- Keeps two ball bearings apart on the hollow spindle of a robot's turning joint.
- Bearings: 25 × 37 × 7 mm; their inner rings are 28.8 mm outside.
- The spindle is 25 mm. A collar on it and a circlip enclose both inner rings and this piece in 21 mm.
- The outer rings sit against a land in the housing, 7 mm wide with a 34.5 mm bore.
- It turns with the spindle, 45° each way.
- Thrust along the spindle stays under 30 N.
- 360 a year; it has to slip on by hand.

The length follows from the stack: 21 − 2 × 7 = 7 mm. This equals the land between the outer rings, so neither bearing is forced sideways. The end faces are therefore faced to length after parting off.

The outside is 28 mm, just under the 28.8 mm inner rings. The spacer touches only the rings that turn with it, and stays 3.25 mm clear of the fixed land. The bore is 25.2 mm, loose enough to slip over the spindle by hand.

That leaves a wall of 1.4 mm and an end face of 117 mm². A thrust of 30 N is 0.3 MPa there, so steel would gain nothing. It is turned from 6061 bar.

The part in CadQuery (millimetres):

```python
"""Bearing spacer. Between the inner rings; the spindle's collar and circlip shut all three in."""

import cadquery as cq

BEARING_W = 7
CUP_SPAN = 21
SPINDLE_D = 25

SPINDLE_COLLAR = 28

spacer = (
    cq.Workplane("XY")
    .circle(SPINDLE_COLLAR / 2)
    .circle((SPINDLE_D + 0.2) / 2)
    .extrude(CUP_SPAN - 2 * BEARING_W)
)

result = spacer
```
